Cooling water for the hot stage returns down the inside of its stem, at 6.5 L/min and up to 4 bar. Your part takes it from the stem into a hose.

Heights run downward from a shoulder on the stem. Below it the stem is Ø24, and a circlip sits 26 mm down. A Ø7 hole crosses the stem at 13 mm and opens on both sides. There the stem is waisted to Ø22.6 over 9 mm. The hose fitting has a G1/8 thread 6 mm long, and a hexagon 13 mm across flats. The fitter chooses the hose's direction.

A lead screw, Ø8, runs 62 mm from the axis, and a nut sits 2 mm above the shoulder. Stem, nut and your part ride with the stage, trailing the hose. We stock 24 × 2 O-rings for water. Please plan for 100 a year.

The water leaves the stem on two sides and has to reach one port, whichever way the hose points. So the part is a ring with a gallery inside, Ø30 and 11 mm high. Round the waist it offers (30 − 22.6) / 2 × 11 = 41 mm² each way, more than the 38 mm² of the cross hole, so it doesn't throttle the flow.

An O-ring seals above and below. The grooves are Ø27.2, which squeezes the 2 mm cord by 20%, and lie 9.5 mm from the middle, where the stem has its full Ø24. Both seals have one diameter, so the pressure doesn't push the part along the stem. Shoulder and circlip hold it, at 26 mm high.

It is turned from 304L, which stands up to the water. On the Ø48 outside I mill a flat 22 mm from the axis. It is 19 mm wide, enough for the fitting's hexagon, and leaves 22 − 15 = 7 mm of thread before the gallery.

CAD program (OpenSCAD, mm):

```openscad
// Stem banjo. z runs up from the circlip; the stem's shoulder lies at z = BANJO_H.

$fn = 96;

G18 = 9.73;
STEM_FOOT = 24;
BANJO_D = 48;
BANJO_FLAT = 22;
BANJO_H = 26;
BANJO_SEALS = 19;
BANJO_GALLERY = [30, 11];

eps = 0.01;

gallery = BANJO_GALLERY[0];
wide = BANJO_GALLERY[1];
middle = BANJO_H / 2;

// A disc of diameter d from z0 to z1, its rims chamfered by c.
module disc(d, z0, z1, c = 0) {
    translate([0, 0, z0])
        rotate_extrude()
            polygon([
                [0, 0], [d / 2 - c, 0], [d / 2, c],
                [d / 2, z1 - z0 - c], [d / 2 - c, z1 - z0], [0, z1 - z0]
            ]);
}

module bore(d, z0, z1) {
    translate([0, 0, z0])
        cylinder(d = d, h = z1 - z0);
}

difference() {
    disc(BANJO_D, 0, BANJO_H, 1);
    bore(STEM_FOOT + 0.1, -eps, BANJO_H + eps);
    bore(gallery, middle - wide / 2, middle + wide / 2);
    for (z = [-BANJO_SEALS / 2, BANJO_SEALS / 2])
        bore(STEM_FOOT + 3.2, middle + z - 1.3, middle + z + 1.3);
    translate([-BANJO_D / 2, BANJO_FLAT, -eps])
        cube([BANJO_D, BANJO_D - BANJO_FLAT, BANJO_H + 2 * eps]);
    translate([0, 0, middle])
        rotate([-90, 0, 0])
            cylinder(d = G18, h = BANJO_FLAT + eps);
}
```
